Each arm of our spraying drone is a hollow tube that opens into an electronics bay. Spray and wash water creep along the arm's inside, and must not get into the bay. Design the stopper.

It sits in an aluminium bore of 44 mm, against a step where the bore narrows to 42 mm on the bay's side. A drain hole in the bore's wall begins 13 mm from the step and has to stay open.

Four lines pass through and must be sealed as well. From the bore's axis, (across, up): two power leads of 6 mm at (±5.3, 7), a signal lead of 3.5 mm at (0, 12.5), and a hose of 8 mm at (0, -9.5). They shake with the rotors. The leads' plugs are already on when the stopper is fitted; the power leads share one 22 mm wide. There is no pressure beyond splashes. It is pushed in by hand from the arm's side, and must come out again for repairs. Six arms make 1,800 a year.

Sealing a bore and four lines at once, with hand fitting, calls for soft rubber. EPDM stands water and fertiliser, and 1,800 a year suits a compression mould.

The bung is 12 mm long, so it ends 1 mm before the drain hole. Its ends are at most 43.6 mm across and slide into the 44 mm bore. In the middle it swells to a bead, 45 mm across and 3 mm wide at its crest, which is squeezed by 0.5 mm all round. That seals with much less push than a full-length fit, and presses the rubber in on the lines. Both ends taper slightly, and the step stops the bung at its depth.

The four holes have the lines' own diameters, so there is no gap to fill. At least 2.9 mm of rubber stays between neighbouring holes.

The 22 mm power plug can't pass a 6 mm hole, so a bung with closed holes can't be put on the finished leads or taken off them. Each hole therefore has a slit straight outward to the rim, through all 12 mm, cut with a knife after moulding. The knife takes no rubber away; the program draws the slits 0.1 mm wide only to show them. The squeeze on the bead presses the slits shut. The shape is the same from both ends, and the mould parts on the bead, where the bung is widest.

CAD program (build123d, mm):

```python
"""Root bung."""

import math
from functools import cache
from build123d import *

ROOT_BORE = 44
BUNG_L = 12
BUNG_BEAD = 0.5
SLIT_W = 0.1                                  # only as drawn: the knife takes no rubber away
POWER_D, SIGNAL_D, HOSE_D = 6, 3.5, 8
POWER_WAY, SIGNAL_WAY, HOSE_WAY = (5.3, 7), 12.5, -9.5         # from the bore's axis: x (across) and y (up) of the power leads, y of the signal lead and of the hose
Z = Vector(0, 0, 1)
UP = (Align.CENTER, Align.CENTER, Align.MIN)
CUT = Mode.SUBTRACT


def sin(a): return math.sin(math.radians(a))


def tan(a): return math.tan(math.radians(a))


def both(points): return [(s * x, y) for x, y in points for s in (-1, 1)]


def corners(points, r=0):
    """Each corner of a polygon as the start, middle and end of its rounding. A third number is that corner's radius; r rounds the others."""
    out = []
    for a, b, c in zip(points[-1:] + points[:-1], points, points[1:] + points[:1]):
        corner, radius = Vector(b[:2]), b[2] if len(b) > 2 else r
        u, v = (Vector(a[:2]) - corner).normalized(), (Vector(c[:2]) - corner).normalized()
        half = u.get_angle(v) / 2
        round_it = radius and half < 89.9
        out.append([corner + u * (radius / tan(half)), corner + (u + v).normalized() * (radius / sin(half) - radius), corner + v * (radius / tan(half))] if round_it else [corner])
    return out


def outline(points, plane=Plane.XY, r=0):
    """A closed sketch through the points, on the plane."""
    turns = corners(points, r)
    edges = [e for a, b in zip(turns, turns[1:] + turns[:1]) for e in ([Edge.make_three_point_arc(*a)] if a[1:] else []) + [Edge.make_line(a[-1], b[0])]]
    face = Face(Wire(edges))
    return plane * (face if face.normal_at().Z > 0 else -face)


def rod(d, length, starts, along=Z, mode=Mode.ADD):
    with Locations([Plane(p, z_dir=along) for p in starts]):
        Cylinder(d / 2, length, align=UP, mode=mode)


def bore(d, depth, mouths, along=-Z):
    rod(d, depth, mouths, along, CUT)


def at_z(points, z): return [(x, y, z) for x, y in points]


def spin(profile, mode=Mode.ADD): revolve(outline(profile, Plane.XZ), Axis.Z, mode=mode)      # profile: (r, z)


BUNG_WAYS = {POWER_D: both([POWER_WAY]), SIGNAL_D: [(0, SIGNAL_WAY)], HOSE_D: [(0, HOSE_WAY)]}


@cache
def make_root_bung():
    """Shuts the bay off from the arm. Its bead is squeezed in the root's bore, and closes it on the leads and the hose."""
    # A knife slit runs from each hole to the rim, cut after moulding, so that it wraps round finished leads
    r, bead = ROOT_BORE / 2 - 0.2, ROOT_BORE / 2 + BUNG_BEAD
    with BuildPart() as p:
        spin([(0, 0), (r - 0.1, 0), (r, 2), (bead, BUNG_L / 2 - 1.5), (bead, BUNG_L / 2 + 1.5), (r, BUNG_L - 2), (r - 0.1, BUNG_L), (0, BUNG_L)])
        for d, centres in BUNG_WAYS.items():
            bore(d, BUNG_L, at_z(centres, BUNG_L))
            with Locations([Plane((x, y, 0), x_dir=Vector(x, y), z_dir=Z) for x, y in centres]):
                Box(ROOT_BORE, SLIT_W, BUNG_L, align=(Align.MIN, Align.CENTER, Align.MIN), mode=CUT)
    return p.part


result = make_root_bung()
```
